- Keeps a lifter's slide from turning: it crosses the slide and carries a roller on each end.
- Datum: the middle of the pin.
- Slide: 18.6 mm across, with a reamed 4 mm cross hole. An M3 cone-point screw with a 0.7 mm flat tip meets the pin at the datum and must centre it.
- Rollers: 3 mm bore, 7 mm outside, 3 mm wide; inner faces 10.5 mm each side of the datum.
- Clips outside the rollers: DIN 6799, size 2.3, 0.6 mm thick.
- It is put in by hand from the side, through a slot 7.06 mm high, with the slide already in place.
- Load: 0.21 N m at most, which is 8.7 N on each roller.
- 400 needed a year.

The load is small: 8.7 N at 1.5 mm from the shoulder gives about 5 MPa in a 3 mm journal. Fit and order of assembly therefore decide the shape.

The pin is turned from 303 stainless, then the seat and both journals are ground in one holding. The seat is 3.99 mm, 0.01 mm under its hole, so it slides in by hand. A 90° V-groove, 0.6 mm deep, lies in the middle; the screw's cone centres the pin there and locks it.

The journals start 10.5 mm from the middle and measure 2.99 mm. Their shoulders set the rollers' inner faces and keep them 1.2 mm off the slide. Each clip groove is 0.7 mm wide, 0.1 mm more than the clip. At 31 mm overall, 1.25 mm of journal remains outside each groove to back the clip.

The part in OpenSCAD (millimetres):

```openscad
// Cross pin. Slides into the carriage by hand; a cone in its middle groove centres and locks it.

$fn = 96;

EDGE = 0.3;
SLIP = 0.01;                                // clearance of a ground pin in its reamed hole
VEE_FLOOR = 0.4;
PIN_D = 4;
PIN_VEE = 0.6;
ROLLER_X = 10.5;
CROSS_PIN_LONG = 31;
ROLLER_BORE = 3;
ROLLER_WIDE = 3;
CLIP_SEAT_D = 2.3;
CLIP_THICK = 0.6;
CLIP_GAP = 0.05;

// The section of a round piece, from [diameter, z] points.
module half_section(points) {
    polygon([for (p = points) [p[0] / 2, p[1]]]);
}

// The 90 degree groove in which a set screw's cone bears, in order of rising z.
function vee(d, z, deep) = [
    [d, z - VEE_FLOOR / 2 - deep],
    [d - 2 * deep, z - VEE_FLOOR / 2],
    [d - 2 * deep, z + VEE_FLOOR / 2],
    [d, z + VEE_FLOOR / 2 + deep]
];

CLIP_X = ROLLER_X + ROLLER_WIDE + CLIP_GAP;
CLIP_GROOVE = CLIP_THICK + 2 * CLIP_GAP;
JOURNAL_D = ROLLER_BORE - SLIP;
PIN_FIT_D = PIN_D - SLIP;
PIN_GROOVE = vee(PIN_FIT_D, 0, PIN_VEE);

end = CROSS_PIN_LONG / 2;
half = [
    PIN_GROOVE[2],
    PIN_GROOVE[3],
    [PIN_FIT_D, ROLLER_X - 0.2],
    [PIN_D - 0.2, ROLLER_X],
    [JOURNAL_D, ROLLER_X],
    [JOURNAL_D, CLIP_X],
    [CLIP_SEAT_D, CLIP_X],
    [CLIP_SEAT_D, CLIP_X + CLIP_GROOVE],
    [JOURNAL_D, CLIP_X + CLIP_GROOVE],
    [JOURNAL_D, end - EDGE],
    [JOURNAL_D - 2 * EDGE, end],
    [0, end]
];

module pin() {
    lower = [for (i = [len(half) - 1 : -1 : 0]) [half[i][0], -half[i][1]]];
    rotate_extrude()
        half_section(concat(lower, half));
}

pin();
```
